- Bottom flange of a hollow steel pedestal that carries a robot's parcel deck on a turntable.
- Datum: turning axis, x toward one flat side.
- Pedestal wall, inside: 237 mm radius, cut by two flats 430 mm apart. The wall is welded to this part.
- Below: a flat disc on a slewing ring, with twelve M8 threads on a 390 mm circle, the first on x. Two 8 mm dowels stand on the same circle at 7.5° and 187.5°.
- A 24 mm slip-ring shaft passes through the middle; a 13 mm cable loom leaves its end.
- Load: about 2 kN down and 410 N m of overturning, as a 100 kg parcel tips off the deck's edge 415 mm from the axis.
- The pedestal must stand square and return to the same angle after removal.
- 400 a year.

Strength is not the issue here: 410 N m puts only 4 x 410/(12 x 0.39) = 350 N on the worst screw. Flatness after welding is. The flange is S235, laser cut from 10 mm plate and welded in, then faced underneath to 8 mm so that the pedestal stands square.

Its outline is the wall's inside less 0.15 mm all round, so it drops in for welding. A 356 mm bore takes out weight and leaves the middle free; 12.5 mm of metal remains between bore and screw holes.

Twelve 9 mm holes take the M8 screws. One dowel hole is 8.05 mm. The other is a slot, 1 mm longer toward the first, so both dowels enter even if their distance varies, and the angle is still fixed. Both are cut after welding, which would otherwise shift them.

The model, in build123d:

```python
"""Pedestal foot."""

import math
from dataclasses import dataclass
from build123d import *

DRUM_R = 240
DRUM_FLATS = 436
DRUM_T = 3
DRUM_FLANGE_T, DRUM_BORE, DRUM_PCD, RING_BOLTS, DRUM_DOWEL_ANGLE = 8, 356, 390, 12, 7.5
DOWEL_SLOT = 1  # the second hole of a dowelled pair is a slot, so much longer than wide
COARSE = {3: 0.5, 4: 0.7, 5: 0.8, 6: 1, 8: 1.25, 10: 1.5, 12: 1.75}
CLEAR = {3: 3.4, 4: 4.5, 5: 5.5, 6: 6.6, 8: 9, 10: 11}
UP = (0, 0, 1)


def sin(degrees):
    return math.sin(math.radians(degrees))


def cos(degrees):
    return math.cos(math.radians(degrees))


def tan(degrees):
    return math.tan(math.radians(degrees))


def facing(out, *points):
    """Places at these points, with z along out."""
    return [Plane(origin=point, z_dir=out).location for point in points]


def bolt_circle(pcd, count, z, start=0, out=UP):
    return facing(out, *[(pcd / 2 * cos(start + k * 360 / count), pcd / 2 * sin(start + k * 360 / count), z) for k in range(count)])


@dataclass
class Holes:
    """Like holes. Each place lies on the face, z pointing out. The d of a tapped hole is its thread."""

    places: list
    d: float
    depth: float
    tapped: bool = False
    reamed: bool = False
    blind: bool = False
    sink: float = 0
    counterbore: tuple = ()
    lead: float = 0  # chamfer at the counterbore's mouth
    fine: float = 0

    @property
    def pitch(self):
        return self.fine or COARSE[self.d]

    @property
    def drill_d(self):
        return round(self.d - self.pitch + 0.01, 1) if self.tapped else round(self.d - 0.2 * self.reamed, 2)

    @property
    def drill_depth(self):
        """To the end of the drill's full diameter."""
        return self.depth + self.blind * (math.ceil(3 * self.pitch) if self.tapped else 2 * self.reamed)

    def seats(self, above=0):
        """Where the screws' heads bear."""
        return [place * Pos(0, 0, above - (self.counterbore[1] if self.counterbore else 0)) for place in self.places]


def half_section(*points):
    """A turned outline of (radius, z) points, to revolve about z."""
    with BuildSketch(Plane.XZ) as outline:
        Polygon(*points, align=None)
    return outline.sketch


def drill(*sets):
    """Cuts these sets of holes into the part that is being built."""
    for holes in sets:
        r = holes.d / 2
        side = [(r, 0.5)]
        if holes.sink:
            side = [(holes.sink / 2, 0.5), (holes.sink / 2, 0), (r, r - holes.sink / 2)]
        if holes.counterbore:
            wide, deep = holes.counterbore
            mouth = [(wide / 2 + holes.lead + 0.5, 0.5), (wide / 2, -holes.lead)] if holes.lead else [(wide / 2, 0.5)]
            side = [*mouth, (wide / 2, -deep), (r, -deep)]
        side.append((r, -holes.depth))
        if holes.drill_depth > holes.depth:
            side += [(holes.drill_d / 2, -holes.depth), (holes.drill_d / 2, -holes.drill_depth)]
        point = holes.blind * holes.drill_d / 2 / tan(59)
        cutter = Solid.revolve(half_section((0, 0.5), *side, (0, -holes.drill_depth - point)).face(), 360, Axis.Z)
        add([cutter.moved(place) for place in holes.places], mode=Mode.SUBTRACT)


def drum_dowels(t, d=8.05):
    """Two reamed holes through a plate of the turning stack, for the dowels that centre and clock it."""
    return Holes(bolt_circle(DRUM_PCD, 2, t, DRUM_DOWEL_ANGLE), d, t, reamed=True)


def dowel_slot():
    """Where a plate slips over the dowels, the second hole is a slot toward the first. In a weldment both are cut after welding."""
    with BuildSketch() as slot:
        with PolarLocations(DRUM_PCD / 2, 1, DRUM_DOWEL_ANGLE + 180):
            SlotCenterToCenter(DOWEL_SLOT, drum_dowels(0).d)
    return slot.sketch


FOOT_HOLES = Holes(bolt_circle(DRUM_PCD, RING_BOLTS, DRUM_FLANGE_T), CLEAR[8], DRUM_FLANGE_T)


def pedestal_flange(*holes, t=DRUM_FLANGE_T):
    with BuildPart() as flange:
        with BuildSketch():
            Circle(DRUM_R - DRUM_T - 0.15)
            Rectangle(DRUM_FLATS - 2 * DRUM_T - 0.3, 2 * DRUM_R, mode=Mode.INTERSECT)
            Circle(DRUM_BORE / 2, mode=Mode.SUBTRACT)
        extrude(amount=t)
        drill(*holes)
    return flange.part


with BuildPart() as foot:
    add(pedestal_flange(FOOT_HOLES, drum_dowels(DRUM_FLANGE_T)))
    extrude(dowel_slot(), amount=DRUM_FLANGE_T, mode=Mode.SUBTRACT)

result = foot.part
```
